Design the arm that holds a microscope camera out in front of its lifting carriage, in a machine that dispenses nanolitre drops. Datum: centre of the carriage's front face; seen from the front.

- Carriage: 66 mm square, with M4 threads 21 mm left and right, at 10 mm above and 6 mm below centre.
- Its upper right corner is cut away, from 19 mm above centre and 13 mm to the right. A sensor flag covers the face from 14 mm below centre and 22 mm to the right.
- Camera plate: its flat back stands 46 mm in front of the carriage. Two M4 screws on the centreline, 18 mm above and 14 mm below centre, reach 8.5 mm behind that back.
- Load: 0.4 kg of optics, centred about 70 mm in front of the carriage (estimate), moved up and down over 80 mm. The picture must not sag or tremble.
- Clean indoor air.
- 40 a year are needed.

The load pulls downward on an arm, so the metal stands on edge. A web 48 mm high and 16 mm thick runs straight from the carriage to the plate, 46 mm away. Web and foot are milled in one piece from 6061-T6, which keeps the two end faces parallel without a joint between them.

The foot is 56 mm wide and 6 mm thick, and puts its four screws beside the web, where a key reaches them from the front until the camera plate is on. It runs from 17 mm above centre to 13 mm below, between the carriage's cut-away corner and the flag.

The web itself also rests on the carriage, down to 22 mm below centre. The arm therefore tips about that point, 32 mm from the upper screws, and 4 N x 70 mm / 32 mm puts only 9 N on the pair.

Two M4 threads, 10 mm deep, take the camera plate. Two 14 mm cross holes through the middle of the web remove 13 g.

The model, in CadQuery:

```python
"""Camera block. Its foot lies on the carriage: x runs down, z toward the lens."""

import cadquery as cq

METRIC = {4: (0.7, 4.5, 8)}  # pitch, clearance, counterbore


def grid(xs, ys):
    return [(x, y) for x in xs for y in ys]


BEAM_Y = -48
CARRIAGE_TOP = 21
PLATE_T = 8
CAMERA_BED_Y = 46
CLAMP_T = 19
CAMERA_FOOT_HOLES, CAMERA_PLATE_HOLES = grid((-10, 6), (-21, 21)), grid((-18, 14), (0,))


def tapped(body, size, points, depth):
    """A blind thread, drilled three pitches deeper."""
    pitch = METRIC[size][0]
    top = body.faces(">Z").workplane(origin=(0, 0, 0)).pushPoints(points)
    body = top.hole(size, depth)
    top = body.faces(">Z").workplane(origin=(0, 0, 0)).pushPoints(points)
    return top.hole(size - pitch, depth + 3 * pitch)


CAMERA_FACE = CAMERA_BED_Y - CARRIAGE_TOP
CAMERA_REACH = CAMERA_FACE - BEAM_Y - CLAMP_T - PLATE_T

part = (
    cq.Workplane("XY")
    .center(-2, 0)
    .rect(48, 16)
    .extrude(CAMERA_REACH)
    .copyWorkplane(cq.Workplane("XY"))
    .center(-2, 0)
    .rect(30, 56)
    .extrude(6)
    .copyWorkplane(cq.Workplane("XZ", origin=(0, 8, 0)))
    .pushPoints(grid((-2,), (17, 35)))
    .circle(14 / 2)
    .extrude(16, combine="cut")
    .copyWorkplane(cq.Workplane("XY"))
    .pushPoints(CAMERA_FOOT_HOLES)
    .circle(METRIC[4][1] / 2)
    .extrude(15, combine="cut")
)

result = tapped(part, 4, CAMERA_PLATE_HOLES, 10)
```
